Between a robot's forearm tube and its turning wrist, one part must carry the roll-axis reducer. Distances run from the tube's end face toward the wrist. The tube is 206 mm across, with a 169.8 mm pilot 6 mm long and twelve M10 screws on a 144 mm circle, put in from inside the tube. The reducer's seat lies at 88 mm; its spigot is 156 mm across and reaches back 20 mm, and its 189 mm flange takes twelve M8 screws on 173 mm. Drive shafts 35 mm across pass through the middle. The twelve M10 screws that hold the wrist to the reducer's output, on a 104 mm circle and with 16 mm heads, also go in through this part from the tube's side, once the reducer is in place. The turning neck begins at 126 mm. A gauge holder needs a flat 99 mm from the axis, with M5 threads at 65 and 79 mm. Loads are 1,400 N m of bending, doubled in hard stops, and 1,900 N m of torque, in splashing coolant. Make 400 a year.

Everything here is round about one axis, so I turn it from thick 6061-T6 tube. A casting would need a pattern and still be machined nearly all over.

The outside continues the forearm at 206 mm. At the rear, a 170 mm recess, 5.7 mm deep, takes the pilot and bears on it with its floor; the rims stay 0.3 mm apart, so the clamping force goes straight under the screws. A 124 mm bore passes the shafts and the wrist's screws, whose heads reach 120 mm across, and leaves a ring for the twelve M10 threads. At 2,800 N m the worst screw sees 4 × 2,800/(12 × 0.144) = 6.5 kN, well within an M10.

The reducer's spigot sits in a 156 H7 bore, 21 mm deep, with twelve M8 threads in the seat round it. Beyond the seat the wall runs on as a cup, 193 mm inside, to shield the flange and screw heads. It ends at 124 mm, 2 mm short of the turning neck. The gauge flat is milled 4 mm deep, which thins the cup to 2.5 mm there; the cup carries no load.

CAD program (build123d, mm):

```python
"""Wrist input housing."""

import math
from collections import namedtuple
from build123d import *

FOREARM = 1400
STOCK = 4
LEAD = 0.8
EDGE = 0.5
PITCH = {3: 0.5, 4: 0.7, 5: 0.8, 6: 1, 8: 1.25, 10: 1.5, 12: 1.75, 16: 2, 20: 2.5, 24: 3}
GAUGE_ARM_SCREWS = [(-56, 0), (-70, 0)]
A4_GAUGE = -325
ARM_FRONT = 540
EXTENSION = 400
TUBE = 206
TUBE_PCD = 144
TUBE_PILOT = 170
A5_STATION = -250.5
MITRE_BACK = 45
SHIM = 0.5
BEARINGS = {"6002": (15, 32, 9), "6202": (15, 35, 11), "3907": (35, 55, 15), "3909": (45, 68, 17), "6305": (25, 62, 17), "61810": (50, 65, 7), "61820": (100, 125, 13)}
Reducer = namedtuple("Reducer", "flange thick spigot sunk front carrier face case_pcd case_screws case_m carrier_pcd carrier_screws carrier_m bore")
SMALL = Reducer(189, 16, 156, 20, 30, 130, 42, 173, 12, 8, 104, 12, 10, 48)
WRIST_REAR = A5_STATION - MITRE_BACK - 2 * BEARINGS["6305"][2] - SHIM
A4_SEAT = FOREARM + WRIST_REAR - SMALL.face
TUBE_END = ARM_FRONT + EXTENSION
CUT = Mode.SUBTRACT
CENTRE = [(0, 0)]
WAYS = {"+X": (1, 0, 0), "-X": (-1, 0, 0), "+Y": (0, 1, 0), "-Y": (0, -1, 0), "+Z": (0, 0, 1), "-Z": (0, 0, -1)}


def side(way, x=0, y=0, z=0):
    """The plane through a point that looks that way. Its first axis is x, or y if it looks along x."""
    return Plane((x, y, z), x_dir=(0, 1, 0) if "X" in way else (1, 0, 0), z_dir=WAYS[way])


def polar(radius, angle, about=(0, 0)):
    return (about[0] + radius * math.cos(math.radians(angle)), about[1] + radius * math.sin(math.radians(angle)))


def ring(pcd, count, first=None):
    return [polar(pcd / 2, (180 / count if first is None else first) + 360 * k / count) for k in range(count)]


def oblong(u0, u1, v0, v1, radius=0):
    return [(u0, v0, radius), (u1, v0, radius), (u1, v1, radius), (u0, v1, radius)]


def centred(wide, high, radius=0):
    return oblong(-wide / 2, wide / 2, -high / 2, high / 2, radius)


def outline(corners):
    """A sketch through corners (u, v) or (u, v, fillet radius)."""
    if sum(a[0] * b[1] - b[0] * a[1] for a, b in zip(corners, [*corners[1:], corners[0]])) < 0:
        corners = corners[::-1]
    points, turns = [Vector(c[0], c[1]) for c in corners], []
    for k, corner in enumerate(corners):
        here = points[k]
        if len(corner) < 3 or not corner[2]:
            turns.append([here])
            continue
        back, on = (points[k - 1] - here).normalized(), (points[(k + 1) % len(points)] - here).normalized()
        half = math.acos(back.dot(on)) / 2
        reach = corner[2] / math.tan(half)
        turns.append([here + back * reach, here + (back + on).normalized() * (corner[2] / math.sin(half) - corner[2]), here + on * reach])
    edges = []
    for turn, following in zip(turns, [*turns[1:], turns[0]]):
        if len(turn) > 1:
            edges.append(Edge.make_three_point_arc(*turn))
        if (turn[-1] - following[0]).length > 1e-6:
            edges.append(Edge.make_line(turn[-1], following[0]))
    return Face(Wire(edges))


def spin(plane, corners, mode=Mode.ADD):
    """Revolves a sketch of (radius, height) about the plane's normal."""
    revolve(plane * (Plane.XZ * outline(corners)), Axis(plane.origin, plane.z_dir), mode=mode)


Cut = namedtuple("Cut", "kind name face at d depth over inner point", defaults=[140])


def flat(name, face, wide, long, over=STOCK + 2, at=CENTRE):
    return Cut("flat", name, face, at, wide, 0, over, long)


def tapped(name, face, at, m, depth, pitch=None, over=1):
    return Cut("tapped", name, face, at, m, depth, over, pitch or PITCH[m])


def pilot_drill(cut):
    """Diameter, full depth and length of the point of the drill that makes or starts a hole."""
    d, depth = {"tapped": (cut.d - cut.inner, cut.depth + 2.5 * cut.inner), "reamed": (cut.d - 0.3, cut.depth + 1.5)}.get(cut.kind, (cut.d, cut.depth))
    return d, depth, d / 2 * math.tan(math.radians(90 - cut.point / 2))


def removed(cut):
    r, top, low = cut.d / 2, cut.over, -cut.depth
    if cut.kind == "flat":
        return Solid.extrude(outline(centred(cut.d, cut.inner, 10)), (0, 0, top))
    if cut.kind == "keyseat":
        return Pos(0, 0, low) * Solid.extrude(outline(centred(cut.inner, cut.d, r)), (0, 0, top - low))
    if cut.kind == "lands":
        return Compound([Rot(0, 0, angle - 4) * Solid.revolve(Plane.XZ * outline(oblong(r, r + 20, 0, top)), 8, Axis.Z) for angle in cut.inner])
    d, depth, point = pilot_drill(cut)
    if cut.kind == "facing":
        section = oblong(cut.inner / 2, r, 0, top)
    elif cut.kind in ("back_facing", "inner_facing"):
        section = oblong(cut.inner / 2, r, low - top, low)
    elif cut.kind == "bore":
        section = [(0, low), (r, low), (r, -LEAD), (r + LEAD, 0), (0, 0)]
    elif cut.kind == "mouth":
        section = [(0, 2 * low), (r + low, 2 * low), (r - low, 0), (0, 0)]
    elif cut.kind in ("opening", "spot", "deep_bore"):
        section = oblong(0, r, low, top)
    else:
        section = [(0, -depth - point), (d / 2, -depth), *([(d / 2, low), (r, low)] if d < cut.d else []), (r, top), (0, top)]
    return Solid.revolve(Plane.XZ * outline(section), 360, Axis.Z)


def machine(cuts):
    add([cut.face.location * Pos(*at) * removed(cut) for cut in cuts for at in cut.at], mode=CUT, clean=False)


Turned = namedtuple("Turned", "start outside inside grooves recesses leads", defaults=((), (), (), {}))


def turned_section(shape):
    """Half the section, up the outside and down the inside, with every outer corner chamfered."""
    def run(steps):
        ends = [shape.start, *(z for _, z in steps)]
        return [(d / 2, z) for k, (d, _) in enumerate(steps) for z in ends[k:k + 2]]
    points = run(shape.outside) + run(shape.inside or [(0, shape.outside[-1][1])])[::-1]
    section = []
    for k, point in enumerate(points):
        here = Vector(point)
        back, on = Vector(points[k - 1]) - here, Vector(points[(k + 1) % len(points)]) - here
        room = min(back.length, on.length)
        if lead := shape.leads.get((2 * point[0], point[1])):
            section += [tuple(here + way.normalized() * lead[way.X == 0])[:2] for way in (back, on)]
        elif point[0] and on.cross(back).Z > 0 and room > 1.5 * EDGE:
            section += [tuple(here + way.normalized() * (EDGE if room > 2.5 * EDGE else EDGE / 2))[:2] for way in (back, on)]
        else:
            section.append(point)
    return section


def turn(shape):
    spin(Plane.XY, turned_section(shape))
    for d, z0, z1 in shape.grooves:
        spin(Plane.XY, oblong(d / 2, d, z0, z1), CUT)
    for d, z0, z1 in shape.recesses:
        spin(Plane.XY, oblong(0, d / 2, z0, z1), CUT)


def case_ring(unit):
    return ring(unit.case_pcd, unit.case_screws)


INPUT_SEAT = A4_SEAT - TUBE_END
INPUT_SHAPE = Turned(0.3, [(TUBE, INPUT_SEAT + 36)], [(TUBE_PILOT, 6), (124, INPUT_SEAT - SMALL.sunk - 1), (SMALL.spigot, INPUT_SEAT), (SMALL.flange + 4, INPUT_SEAT + 36)])
A4_GAUGE_SEAT = Plane((0, TUBE / 2 - 4, FOREARM + A4_GAUGE - TUBE_END), x_dir=(0, 0, 1), z_dir=(0, 1, 0))
INPUT_CUTS = [tapped("extension screws", side("-Z", z=6), ring(TUBE_PCD, 12), 10, 23), tapped("A4 case screws", side("+Z", z=INPUT_SEAT), case_ring(SMALL), SMALL.case_m, 17),
              flat("A4 gauge seat", A4_GAUGE_SEAT, 84, 80, over=5, at=[(-38, 0)]), tapped("A4 gauge screws", A4_GAUGE_SEAT, GAUGE_ARM_SCREWS, 5, 12)]
shape = INPUT_SHAPE
cuts = INPUT_CUTS

with BuildPart() as piece:
    turn(shape)
    if cuts:
        machine(cuts)

result = piece.part
```
